This frame closes the underside of a robot's brush housing and comes off by hand to free the roller.

Datum: below the roller's axis on the robot's mid-line, at the housing's underside; x right, y forward, z up. The floor is at z -7; stay above -4.

- Roller: axis at z 12, radius 19, bristles from x -72 to 76.
- Housing: x -84.4 to 82, y ±22. Ledges at x ±55, 10 wide, reach y ±23.1; their tops, at z 11, can be gripped.
- Left end wall, x -84.4 to -82: a loose bearing block hangs in it, with shoulders at z 0 and a foot 6 wide down to z -1.8. Hold it up.
- A 1 mm rubber lip is glued to the opening's rear edge.
- Chassis opening: y -27 to 27. Finger hollows lie above x ±59 to ±77, up to y 43.

Sills push it rearward with up to 30 N. 100,000 a year.

The guard must stay on over sills and still come off by hand, so it snaps. It is a 2 mm ABS plate with an opening 150.8 × 32.5 mm, which passes the bristles with 0.8 mm to spare in front and room for the lip behind.

Four hooks, 7 mm wide, reach up past the ledges and grip them by about 0.7 mm. Bending that far over 11 mm strains them by about 1 %. Their barbs slope both ways, so a pull frees them: about 24 N for all four, still to be tested. Two finger tabs at the front draw the front hooks off first, so the hand does not fight all four at once. A window under each barb lets the mould form it without a slide.

At the left, the plate carries the bearing block's shoulders, and a slot holds its foot. Low lugs on both faces of the end wall keep the guard from shifting sideways.

The part in FreeCAD (millimetres):

```python
"""Brush guard. The origin lies on the floor under the robot's wheel axle; the brief's datum is at (0, -10, 7)."""

import math
import FreeCAD as App
import Part
from FreeCAD import Vector

SIDES = (1, -1)  # right, left
WALL = 2.0
SHUT_OFF = 3.5  # the lean of an edge along which a mould's halves shut on each other
ROLLER_R = 19
ROLLER_X = (-73.6, 78.2)
ROLLER = (-10, ROLLER_R)
HOOD_R = 22
HOOD_X = 82
HOOD_Z = 7
HOOK_X, HOOK_Z, HOOK_W, HOOK_RAMP, HOOK_WINDOW, LIP_Y = 55, 18, 7, 0.7, 1.6, -27
PULL_TAB = (68, 18.5)


def block(x0, x1, y0, y1, z0, z1, radius=0):
    """A box between two corners, its upright edges rounded by the radius."""
    low = Vector(min(x0, x1), min(y0, y1), min(z0, z1))
    box = Part.makeBox(abs(x1 - x0), abs(y1 - y0), abs(z1 - z0), low)
    if radius:
        upright = [e for e in box.Edges if e.BoundBox.ZLength > abs(z1 - z0) / 2]
        box = box.makeFillet(radius, upright)
    return box


def plate(x0, x1, y0, y1, radius=0):
    return block(x0, x1, y0, y1, HOOD_Z - WALL, HOOD_Z, radius)


def prism(points, way):
    return Part.Face(Part.makePolygon(points + points[:1])).extrude(way)


def mirrored(shape):
    """A shape and its twin on the left side."""
    return [shape, shape.mirror(Vector(0, 0, 0), Vector(1, 0, 0))]


HOOD_END = -HOOD_X - 2.4
BLOCK_X = (HOOD_END, -HOOD_X)  # outer face, inner face


def make_brush_guard():
    y, reach = ROLLER[0], HOOD_R + 1.2
    part = plate(HOOD_END - 3, HOOD_X - 0.3, y - HOOD_R - 0.2, y + HOOD_R + 0.2, 2)
    part = part.fuse(mirrored(plate(HOOK_X - 7, HOOK_X + 7, y - reach - 1.5, y + reach + 1.5, 1))).removeSplitter()
    # finger tabs, which draw the front hooks off first
    part = part.fuse(mirrored(plate(PULL_TAB[0] - 7.5, PULL_TAB[0] + 6, y + HOOD_R - 3, PULL_TAB[1], 2))).removeSplitter()
    part = part.cut(plate(ROLLER_X[0] + 0.5, ROLLER_X[1] - 0.5, LIP_Y, y + 15.5))
    part = part.cut(plate(BLOCK_X[0] - 0.1, BLOCK_X[1] + 0.1, y - 3.2, y + 3.2))

    straddle = ((HOOD_END - 1.7, HOOD_END - 0.15), (-HOOD_X + 0.15, -HOOD_X + 1.7))  # lugs on both faces of the hood's end wall
    part = part.fuse([block(x0, x1, y + way * 10, y + way * 17, HOOD_Z, HOOD_Z + 2.8) for x0, x1 in straddle for way in SIDES])

    # the hooks' sides lean inwards on their way up
    top = HOOK_Z + 4
    foot_w = HOOK_W / 2
    top_w = foot_w - (top - HOOD_Z) * math.tan(math.radians(SHUT_OFF))
    wedge = prism([Vector(HOOK_X + x, y - 49.5, z) for x, z in
                   ((-foot_w, HOOD_Z), (foot_w, HOOD_Z), (top_w, top), (-top_w, top))], Vector(0, 99, 0))
    for way in SIDES:
        hook = [(reach + 0.25, HOOD_Z), (reach + 0.1, HOOK_Z - 0.2), (reach - 0.1 - HOOK_RAMP, HOOK_Z + HOOK_RAMP),
                (reach - 0.1 - HOOK_RAMP, HOOK_Z + 1.1), (reach + 0.3, HOOK_Z + 3.2),
                (reach + 1.2, HOOK_Z + 3.2), (reach + 1.5, HOOD_Z)]  # ramped both ways: the four let go at a pull of about 24 N
        bar = prism([Vector(-HOOD_X, y + way * r, z) for r, z in hook], Vector(2 * HOOD_X, 0, 0))
        part = part.fuse([bar.common(w) for w in mirrored(wedge)])
        part = part.cut(mirrored(plate(HOOK_X - HOOK_W / 2 - 0.3, HOOK_X + HOOK_W / 2 + 0.3,
                                       y + way * (reach - HOOK_WINDOW), y + way * (reach + 0.25))))
    return part.removeSplitter()


result = make_brush_guard()
Part.show(result)
```
